Folded for transport, a drone's front arm snaps into a spring clip beside the frame. The clip needs its own mount, because the arm doesn't lie parallel to the frame's wall.

Datum: on the flat wall, midway between two M4 screws 24 mm apart vertically; x runs aft along the wall.

- The screws are M4 × 16 button heads. They pass 1.5 mm of wall and need at least 8 mm of the thread behind it.
- The clip's seat is centred at x = 3.1, 10.2 mm out from the wall. It is turned 18° about the vertical and comes nearer to the wall toward +x.
- An M6 stud, square to the seat, enters by 7.2 mm and must not reach the wall.
- The arm pulls out of the clip at about 35 N.
- One design serves both sides of the aircraft.
- Outdoor, wet; 800 a year.

At 35 N strength hardly matters; the angle and the threads do. A slice of aluminium flat bar gives the wedge directly, with one end sawn square and the other at 18°. The block is 22 mm long and 38 mm high, and its depth falls from 14.7 to 7.6 mm.

Aluminium 6061-T6 holds an M6 thread well. Along the stud's axis the block is 10.7 mm deep, so the thread runs right through and the 7.2 mm of stud still stops short of the wall.

On the slope the M4 heads would have no flat seat, and through the block's full depth a 16 mm screw would keep only 3.3 mm for its thread. So the heads sink into 8.5 mm pockets that leave a 5 mm floor. A 16 mm screw then passes 6.5 mm of floor and wall and keeps 9.5 mm for its thread.

Everything is symmetric about mid-height. Turned upside down, the same piece fits the other side.

The model, in build123d:

```python
"""Clip shoe."""

import math
from collections import namedtuple
from build123d import *

RIGHT = (0, 1, 0)
SIDES = (-1, 1)
PITCH = {3: 0.5, 4: 0.7, 5: 0.8, 6: 1.0, 8: 1.25}
CLEAR = {3: 3.4, 4: 4.5, 5: 5.5, 6: 6.6}
sin, cos, tan = (lambda a, f=f: f(math.radians(a)) for f in (math.sin, math.cos, math.tan))
Drilling = namedtuple("Drilling", "at along d depth tap thread", defaults=(0, 0))
Arm = namedtuple("Arm", "name end side sweep length fold fork spin clock")


def bored(at, along, d, depth):
    return Drilling(tuple(at), tuple(along), d, depth)


def tapped(at, along, size, thread, depth=None):
    """A tapped hole; unless depth is given, its tap drill runs three pitches further."""
    return Drilling(tuple(at), tuple(along), round(size - PITCH[size], 2), depth or thread + 3 * PITCH[size], size, thread)


ARM_Z = 450
ROTOR_OFFSET = 566
FRONT_SWEEP, FRONT_LENGTH, FRONT_FOLD, FRONT_FORK = 50, 520, 115, 8
REAR_SWEEP, REAR_LENGTH, REAR_FOLD, REAR_FORK = 33, 680, 33, 16
ARMS = [Arm("front left", -1, -1, FRONT_SWEEP, FRONT_LENGTH, FRONT_FOLD, FRONT_FORK, 1, 75),
        Arm("front right", -1, 1, FRONT_SWEEP, FRONT_LENGTH, FRONT_FOLD, FRONT_FORK, -1, 150),
        Arm("rear left", 1, -1, REAR_SWEEP, REAR_LENGTH, REAR_FOLD, REAR_FORK, -1, 150),
        Arm("rear right", 1, 1, REAR_SWEEP, REAR_LENGTH, REAR_FOLD, REAR_FORK, 1, 78)]
heading = lambda arm, sweep: arm.side * (90 - arm.end * (90 - sweep))
PODS = [Pos(a.end * ROTOR_OFFSET, a.side * ROTOR_OFFSET, ARM_Z) * Rot(0, 0, heading(a, a.sweep)) for a in ARMS]
HINGES = [pod * Pos(-a.length, 0, 0) for a, pod in zip(ARMS, PODS)]
FOLDS = [hinge * Rot(90 + 90 * a.side, 0, 0) for a, hinge in zip(ARMS, HINGES)]  # +y is the side that the arm folds to
TUBE_D = 40
ROOT_WIDTH = 44
WALL_SCREW_X, WALL_SCREW_Z = -62, 12
PIN_OFFSET = 16
FOLDED = [fold * Pos(0, PIN_OFFSET, 0) * Rot(0, 0, a.fold) * Pos(0, -PIN_OFFSET, 0) for a, fold in zip(ARMS, FOLDS)]
FRONT_CLIP_X = 146
ARM_CLIP_T = 0.8
BUFFER_H = 10
CLIP_SPACERS = (10, 17)
CLIP_BACK = TUBE_D / 2 + BUFFER_H + ARM_CLIP_T
FRONT_CLIP_FOOT = CLIP_BACK + CLIP_SPACERS[0]
SHOE_LENGTH, SHOE_HEIGHT, SHOE_FLOOR, SHOE_POCKET = 22, 38, 5, 8.5
WALL_T = 1.5


def drill(holes):
    """Cuts the holes from the piece that is being built; threads stand at their major diameter."""
    for h in holes:
        mouth = Plane(h.at, z_dir=h.along).offset(-0.3)
        add(Solid.make_cylinder(h.d / 2, h.depth + 0.3, mouth), mode=Mode.SUBTRACT)
        if h.tap:
            add(Solid.make_cylinder(h.tap / 2, h.thread + 0.3, mouth), mode=Mode.SUBTRACT)


def outline(points, plane=Plane.XY, r=0, inset=0):
    """A polygon on a plane, moved in by inset, with its corners rounded to r."""
    area = sum(a[0] * b[1] - a[1] * b[0] for a, b in zip(points, [*points[1:], points[0]]))
    with BuildSketch(plane) as sketch:
        Polygon(*(points if area > 0 else points[::-1]), align=None)
        if inset:
            offset(amount=-inset, kind=Kind.INTERSECTION)
        if r:
            fillet(sketch.vertices(), r)
    return sketch.sketch


SHOE = Pos(WALL_SCREW_X, -ROOT_WIDTH / 2 - WALL_T, 0)
SHOE_SEAT = (FOLDS[2] * SHOE).inverse() * FOLDED[0] * Pos(FRONT_CLIP_X, FRONT_CLIP_FOOT, 0)
SHOE_SLANT = FRONT_SWEEP + FRONT_FOLD + REAR_SWEEP - 180
SHOE_DEPTH = SHOE_SEAT.position.X * tan(SHOE_SLANT) - SHOE_SEAT.position.Y
SHOE_THREAD = tapped(SHOE_SEAT.position, (-sin(SHOE_SLANT), cos(SHOE_SLANT), 0), 6, 15, 17)
SHOE_HOLES = [bored((0, -SHOE_FLOOR, s * WALL_SCREW_Z), RIGHT, CLEAR[4], SHOE_FLOOR + 1) for s in SIDES]

half = SHOE_LENGTH / 2
with BuildPart() as shoe:
    extrude(outline([(-half, 0), *[(x, x * tan(SHOE_SLANT) - SHOE_DEPTH) for x in (-half, half)], (half, 0)]), amount=SHOE_HEIGHT / 2, both=True)
    drill([*[bored(Vector(h.at) - Vector(0, 20, 0), RIGHT, SHOE_POCKET, 20) for h in SHOE_HOLES], *SHOE_HOLES, SHOE_THREAD])

result = shoe.part
```
